- Job: centre one end of a strong opening spring on a steel plate, so that it can't slide off sideways.
- Spring: 34 outside, 5.5 wire, 23 bore, ground ends. It pushes with 615 N at rest and 740 N when squeezed.
- Motion: one of the two plates tilts by 5° at each operation, comes 5.0 closer and shifts 2.8 sideways. There are 200,000 operations.
- Plates: one is 6.35 thick, the other 9.4. Each has a 6.6 hole on the spring's axis and can be reached from its far side. The thicker one's seating face ends 10 from the hole's centre on one side. The same piece must suit both.
- Room: 146.6 between the plates, shared by the pieces at both ends.
- Surroundings: dry indoor air at 40 °C.
- Quantity: 1,600 a year.

A flanged plug does this job, turned and parted from 11SMnPb30 bar in one chucking and then zinc-plated.

The nose is 22 in diameter, which leaves 0.5 all round in the spring's 23 mm bore. It is 12 long. The first 9 are straight and hold the end coil; the last 3 taper to 18, which leads the spring on and keeps clear of the coils when the plate tilts.

The flange is 30 across and 3 thick. The wire's centre circle is 34 − 5.5 = 28.5, so the coil rests on the flange beyond its middle. At 740 N the ring between 23 and 30 carries 740 / 291 = 2.5 MPa. On the thicker plate the flange overhangs the near edge by 15 − 10 = 5. About 167 N of the coil's push lies out there, 2.3 beyond the edge on average, and bends the flange with 167 × 2.3 / 33.5 = 11 MPa, which the steel bears easily.

An M6 thread runs right through, 15 long. A screw from the far side of either plate can therefore enter as far as it needs without bottoming. The spring itself presses the piece home, so the screw only keeps it in place.

The part in build123d (millimetres):

```python
"""Spring spigot. It is bolted to a plate that lies under z = 0."""

import math
from build123d import *

SPRING_SPIGOT_FLANGE, SPRING_SPIGOT_NOSE = (30, 3), (22, 12)
UP = (0, 0, 1)
ON_FLOOR = (Align.CENTER, Align.CENTER, Align.MIN)


def sin(degrees):
    return math.sin(math.radians(degrees))


def cos(degrees):
    return math.cos(math.radians(degrees))


def outline(corners):
    """A flat face through corners (u, v), or (u, v, radius) where they are rounded."""
    points, turns, edges = [Vector(c[0], c[1]) for c in corners], [], []
    for k, (corner, point) in enumerate(zip(corners, points)):
        radius = corner[2] if len(corner) > 2 else 0
        back, on = (points[k - 1] - point).normalized(), (points[(k + 1) % len(points)] - point).normalized()
        half = back.get_angle(on) / 2
        run = radius * cos(half) / sin(half) if radius else 0
        turns.append((point + back * run, point + (back + on).normalized() * (radius / sin(half) - radius) if radius else None, point + on * run))
    for (start, middle, end), (following, _, _) in zip(turns, turns[1:] + turns[:1]):
        if middle is not None:
            edges.append(Edge.make_three_point_arc(start, middle, end))
        if (following - end).length > 1e-6:
            edges.append(Edge.make_line(end, following))
    face = Face(Wire(edges))
    return face if face.normal_at().Z > 0 else -face


def turned(corners, mode=Mode.ADD):
    """Revolves a sketch in radius, z about z."""
    revolve(Plane.XZ * outline(corners), Axis.Z, mode=mode)


def facing(point, way):
    """A place at the point whose z points that way."""
    return Plane(origin=point, z_dir=way).location


def bosses(diameter, length, way, points, mode=Mode.ADD):
    with Locations(*[facing(point, way) for point in points]):
        Cylinder(diameter / 2, length, align=ON_FLOOR, mode=mode)


def holes(diameter, depth, way, points):
    bosses(diameter, depth, way, points, Mode.SUBTRACT)


(flange, lip), (nose, length) = SPRING_SPIGOT_FLANGE, SPRING_SPIGOT_NOSE
with BuildPart() as spigot:
    turned([(0, 0), (flange / 2, 0), (flange / 2, lip), (nose / 2, lip), (nose / 2, lip + length - 3), (nose / 2 - 2, lip + length), (0, lip + length)])
    holes(6, lip + length, UP, [(0, 0, 0)])

result = spigot.part
```
